- Joins a forklift's outer mast rail to a crossbar behind it, past a lift cylinder that stands between them.
- Datum: truck centreline for y; the crossbar's front face for x, positive to the rear; the crossbar's mid-height for z.
- Rail: flat back at y 300, from x -160 to -70, running the full height.
- Crossbar: its end face is at y 300, x 0 to 20, 100 mm high.
- Cylinder: 50 mm barrel at x -41, y 272, so it reaches y 297.
- Worst load, at the upper crossbar: a stay pulls the bar rearward with 5.7 kN at y 250, 94 mm above mid-height.
- Both neighbours are weldable structural steel, painted after joining.
- Needed: 160 a year.

The cylinder leaves only 3 mm inside the plane y = 300, so the connection has to run outside it. A flat plate on that plane touches both neighbours and needs no bend.

I use S355, 10 mm thick, laser-cut to 150 x 100 mm. It covers the crossbar's full end and laps 60 mm onto the rail, which leaves an edge for fillet welds. The two corners on the rail are rounded at 10 mm.

The pull's height gives 5.7 kN x 94 mm = 536 N m in the plate's plane: 32 MPa, plus 6 MPa tension. Its sideways offset gives 5.7 kN x 55 mm = 313 N m across the plate. If the strap took all of that it would see 188 MPa, though the crossbar carries part. The sum of 226 MPa is still below 355. On the same assumption, a 5 mm plate would see about 720 MPa from the sideways bending alone.

The model, in build123d:

```python
"""Mast strap. y = 0 is the middle of its thickness, 305 from the truck's centreline; x and z are the brief's."""

from build123d import *

PLATE = 20
MAST_X = -115
CROSSBAR_H = 100
STRAP_T = 10


def outline(*corners):
    """A face through corners (x, y), or (x, y, radius) where they are rounded."""
    area = sum(a[0] * b[1] - a[1] * b[0] for a, b in zip(corners, corners[1:] + corners[:1]))
    with BuildSketch() as face:
        Polygon(*[c[:2] for c in corners[:: 1 if area > 0 else -1]], align=None)
        for x, y, *radius in corners:
            if radius:
                fillet(face.vertices().sort_by_distance((x, y, 0))[0], radius[0])
    return face.sketch


def symmetric(*half):
    """Corners for y > 0, followed by their mirror images."""
    return (*half, *[(x, -y, *r) for x, y, *r in half[::-1]])


def strap_outline(reach):
    """A strap ties a rail to a crossbar, round the side ram."""
    return outline(*symmetric((MAST_X - reach, CROSSBAR_H / 2, 10), (PLATE, CROSSBAR_H / 2)))


with BuildPart() as strap:
    extrude(Plane.XZ * strap_outline(15), STRAP_T / 2, both=True)

result = strap.part
```
